Between the wide base of a reception robot and its narrow knees there is a tapering skirt. This is its front half, the part visitors' shoes and bags meet.

Datum: floor, midway between the drive wheels; y rearward.
- Lower edge at 190, the top of a slot that a laser scanner looks through; nothing may hang below it. Outline there: (0, -173), (±219, -102), (±234, 0).
- Upper edge meets the hip cover at 500: 105 to each side, front at y -116.
- A back half joins it at y 0 and must line up along both side edges. It closes over a strip, 20 wide and 3 thick, bonded behind each side edge of this half from 205 to 485 high.
- Held from inside, at x ±30, 235 and 470 high; no visible screws.
- Keep clear of sensors inside: x ±125, y to -110, 200 to 235 high.
- Pushes of 70 N.
- Painted to match its neighbours.
- 300 a year.

The skirt narrows from about 475 mm to 210 over 310 mm of height, which is all the draft a forming tool could want. So I vacuum form the complete cone upward in ABS and cut it at y 0. The cone has about 2.5 times the area of its foot, so the sheet must start at 8 mm to leave a wall of 3 mm on average. Front and back then come from the same draw, and their side edges match without a second tool. Moulding this half would need a large tool for only 300 pieces a year.

The surface is one smooth loft from the lobed outline at the bottom to the nearly round one at the knees. There are no holes in it: the screws come from inside, into blocks bonded behind the wall, since a formed sheet has no bosses of its own.

Every edge stops 0.25 mm short of its nominal line. With the same on the neighbours, that leaves an even 0.5 mm seam. At y 0 the cut itself may be no wider than that, so it takes a 0.5 mm slitting saw, not a router.

The bare wall would fail the 70 N push at its side edges. Only the screws near its middle hold this half, and the strips keep the back half from going in, not this one. Taken as a curved band 310 high and 3 thick (I = 310 x 3³ / 12 = 698 mm⁴, E = 2200 MPa), the wall alone gives way there by about 100 mm. So three bows of 6 mm ABS, 25 deep, are bonded across its inside at 205, 325 and 445 high, ending 1 mm short of the strips. The top one lies close under the upper screw blocks, so that only some 50 mm of edge stands free above it. The lowest passes more than 25 mm in front of the sensors.

Together with 60 mm of the wall each bow has some 24,000 mm⁴. The lowest reaches out furthest from the screws. The square of its lever arm, summed along it from the edge to the screw, is 4.8 x 10⁶ mm³. Taken as held fast at the screws, and with the whole push on it alone, it gives way by 70 x 4.8 x 10⁶ / (2200 x 24,000) = 6 mm. The stress is 70 x 166 x 20 / 24,000 = 10 MPa, about a quarter of what ABS bears, so it springs back. The model below is the wall with its bows, without the strips or the screw blocks.

The part in build123d (millimetres):

```python
"""Skirt front."""

import math
from functools import cache
from build123d import *

FORMED = 3
SEAM = 0.25
BOWS, BOW_T, BOW_DEPTH = (205, 325, 445), 6, 25  # middle heights of the bows bonded across the inside; without them a side edge gives way to a push
BOW_END = 11  # from the side seam: 1 short of the strip behind the edge


def row(z, half, front, back, n=2.0, x=0, y=0, lobes=0.0, dip=0, tilt=0):
    """A section: height, half width, depth in front and behind, fullness (2 is an ellipse), middle, three lobes, a saddle, and a tilt about its inner edge."""
    return (z, half, front, back, n, x, y, lobes, dip, tilt)


RIM_Z = 18
SLOT_Z = 160
SKIRT_Z = 190
KNEE_Z = 500
ARM_X = 228
SKIN = {  # rows, sections in the loft, points round each
    "rim": ((row(RIM_Z, 254, 251, 227, y=24, lobes=0.16), row(32, 256, 253, 229, y=24, lobes=0.16), row(56, 258, 255, 231, y=24, lobes=0.16)), 4, 30),
    "base": ((row(35, 256, 253, 229, y=24, lobes=0.16), row(90, 251, 247, 223, y=24, lobes=0.155), row(135, 244, 239, 216, y=23, lobes=0.145), row(SLOT_Z, 239, 233, 211, y=22, lobes=0.135)), 5, 30),
    "skirt": ((row(150, 239, 234, 210, y=22, lobes=0.138), row(190, 226, 223, 202, y=20, lobes=0.125), row(260, 200, 199, 180, y=10, lobes=0.12), row(340, 166, 170, 147, y=-2, lobes=0.11),
               row(420, 130, 135, 115, y=-10, lobes=0.07), row(480, 109, 110, 99, y=-12, lobes=0.02), row(515, 103, 102, 95, y=-12)), 10, 30),
    "hip": ((row(485, 104, 116, 85), row(540, 110, 115, 89, 2.1), row(640, 133, 115, 103, 2.3), row(740, 148, 114, 112, 2.4), row(800, 140, 107, 107, 2.4), row(845, 129, 100, 98, 2.4)), 10, 24),
    "chest": ((row(815, 136, 104, 103, 2.4), row(870, 127, 98, 95, 2.4), row(940, 143, 104, 98, 2.9), row(1000, 163, 108, 104, 3.5), row(1070, 179, 104, 110, 4.1), row(1128, 184, 90, 109, 4.5),
               row(1168, 181, 78, 103, 4.5, dip=3), row(1189, 166, 71, 96, 3.9, dip=8), row(1201, 130, 60, 81, 3.1, dip=7), row(1210, 88, 48, 60, 2.4, dip=10), row(1208, 56, 37, 41, dip=5), row(1207, 26, 24, 24)), 28, 32),
    "head": ((row(1246, 36, 39, 35), row(1265, 56, 63, 54), row(1285, 73, 82, 70), row(1310, 89, 95, 89, 2.05), row(1345, 104, 104, 108, 2.15), row(1385, 110, 108, 117, 2.2),
              row(1420, 105, 105, 114, 2.2), row(1455, 90, 92, 98, 2.15), row(1482, 65, 67, 70), row(1498, 33, 34, 35), row(1503, 5, 5, 5)), 18, 20),
    "arm": ((row(950, 37, 37, 37, x=ARM_X), row(1000, 38, 40, 40, x=ARM_X), row(1045, 39, 43, 43, x=ARM_X), row(1070, 41, 45, 45, x=230, tilt=26), row(1078, 47, 47, 47, x=234, tilt=58),
             row(1080, 49, 48, 48, x=230, tilt=90)), 12, 16),
    "forearm": ((row(680, 20, 24, 24, x=ARM_X), row(740, 28, 30, 30, x=ARM_X), row(800, 34, 34, 34, x=ARM_X), row(850, 35, 35, 35, x=ARM_X), row(885, 35, 35, 35, x=ARM_X),
                 row(902, 30.5, 30.5, 30.5, x=ARM_X), row(913, 21, 21, 21, x=ARM_X), row(918, 11, 11, 11, x=ARM_X)), 20, 12),
    "palm": ((row(612, 9, 33, 33, 3.7, x=ARM_X), row(625, 12, 37, 37, 3.7, x=ARM_X), row(655, 15, 35, 34, 2.8, x=ARM_X), row(675, 18, 27, 27, x=ARM_X), row(689.5, 20, 24, 24, x=ARM_X)), 7, 16),
}
CUT = Mode.SUBTRACT


def evened(rows, count):
    """Rows at even steps on a smooth curve through the given ones."""
    steps = [math.hypot(b[0] - a[0] + b[9] - a[9], max(abs(v - u) for u, v in zip(a[1:4], b[1:4]))) for a, b in zip(rows, rows[1:])]
    rates = [[(v - u) / h for u, v in zip(a, b)] for a, b, h in zip(rows, rows[1:], steps)]
    slopes = [rates[0], *([(p * k + q * h) / (h + k) if p * q else 0 for p, q in zip(a, b)] for a, b, h, k in zip(rates, rates[1:], steps, steps[1:])), rates[-1]]
    out = []
    for i in range(count):
        s, k = i * sum(steps) / (count - 1), 0
        while k < len(steps) - 1 and s > steps[k]:
            s, k = s - steps[k], k + 1
        t, h = s / steps[k], steps[k]
        out.append([(1 + 2 * t) * (1 - t) ** 2 * a + t * (1 - t) ** 2 * h * p + t * t * (3 - 2 * t) * b + t * t * (t - 1) * h * q for a, b, p, q in zip(rows[k], rows[k + 1], slopes[k], slopes[k + 1])])
    return out


def on_section(section, angle):
    z, half, front, back, n, x, y, lobes, dip, tilt = section
    c, s = math.cos(angle), math.sin(angle)
    r = (0.3 + 0.7 * (abs(c) ** n + abs(s) ** n) ** (-1 / n)) * (1 - lobes * math.sin(3 * angle) + lobes / 15 * math.cos(6 * angle))
    depth, out = (back + front) / 2 + (back - front) / 2 * s, half * (1 + r * c)
    return Vector(x - half + out * math.cos(math.radians(tilt)), y + depth * r * s, z + out * math.sin(math.radians(tilt)) - dip * s * s)


@cache
def skin(name, wall=0.0):
    """A link's smooth outer body, or what lies a wall inside it. Its ends are flat."""
    rows, along, around = SKIN[name]
    sections, wires = evened(rows, 10 * (along - 1) + 1), []
    for i in range(0, len(sections), 10):
        below, here, above = sections[max(i - 1, 0)], sections[i], sections[min(i + 1, len(sections) - 1)]
        points = []
        for a in (2 * math.pi * k / around for k in range(around)):
            rise = on_section(above, a) - on_section(below, a)
            normal = (on_section(here, a + 0.01) - on_section(here, a - 0.01)).cross(rise).normalized()
            point = on_section(here, a) - normal * wall
            if here in (below, above):
                up = Vector(0, 0, 1).rotate(Axis.Y, -here[9])
                lean = normal.dot(up)
                point += rise * (wall * lean / rise.dot(up)) if abs(lean) < 0.85 else up * wall * (lean - round(lean))
            points.append(point)
        wires.append(Wire([Edge.make_spline(points, periodic=True, parameters=list(range(around + 1)))]))
    return Solid.make_loft(wires)


def zone(x=(-400, 400), y=(-400, 400), z=(0, 1600)):
    (x0, x1), (y0, y1), (z0, z1) = sorted(x), sorted(y), sorted(z)
    return Solid.make_box(x1 - x0, y1 - y0, z1 - z0, Plane((x0, y0, z0)))


def hollowed(body, room):
    with BuildPart() as part:
        add(body)
        add(room, mode=CUT)
    return part.part


name = "skirt"
side = -1
z0 = SKIRT_Z
z1 = KNEE_Z

bows = [hollowed(zone(y=(side * BOW_END, side * 400), z=(z - BOW_T / 2, z + BOW_T / 2)), skin(name, FORMED + BOW_DEPTH)) for z in BOWS]

result = hollowed(skin(name) & zone(y=(side * SEAM, side * 400), z=(z0 + SEAM, z1 - SEAM)), hollowed(skin(name, FORMED), bows))
```
